- Where it works: inside the lower end of each tubular leg strut of a drone.
- Why it is needed: an M3 bolt crosses the strut and a plastic foot around it. When the nut is tightened, the tube must not be squeezed flat.
- Tube: 18 mm outside, 14 mm bore, aluminium. The bolt's axis crosses it 22 mm from the lower end, through 3.2 mm holes.
- Below the tube's end, a skid tube passes 3 mm away. Above, the bore is free.
- Load: about 830 N of bolt pull (0.5 N m on the nut), besides the knocks of landing.
- It stays in the tube for good, outdoors.
- 240 a year.

The bolt's pull has to meet something solid inside the tube, so I fill the bore around it. PA12 is light and stiff enough for that, and printing gives the cross hole without a drilling jig.

The plug is 13.6 mm across. That leaves 0.2 mm all round for adhesive, which fills the gap, so the tube's wall is backed before it can move. It is 32 mm long and starts flush with the tube's lower end, clear of the skid. That puts 10 mm of it beyond the bolt's axis, so the wall is held on both sides of the holes.

The cross hole is 4 mm for a 3 mm bolt. The plug is bonded in before the bolt is fitted, and the spare room forgives a small error in depth or angle. A 1 mm chamfer on the upper end leads it into the tube.

The part in CadQuery (millimetres):

```python
"""Strut plug."""

import cadquery as cq

STRUT_D = 18
STRUT_S = (11, 360)
STRUT_WALL = 2
TEE_BOLT = 33
TEE_PLAY = 0.4
FOOT_PLUG_L = 32

piece = (
    cq.Workplane("XY")
    .circle((STRUT_D - TEE_PLAY) / 2 - STRUT_WALL)
    .extrude(FOOT_PLUG_L)
    .faces(">Z")
    .edges()
    .chamfer(1)
)
bolt_hole = (
    cq.Workplane("XZ", origin=(0, 0, TEE_BOLT - STRUT_S[0]))
    .circle(2)
    .extrude(STRUT_D, both=True)
)

result = piece.cut(bolt_hole)
```
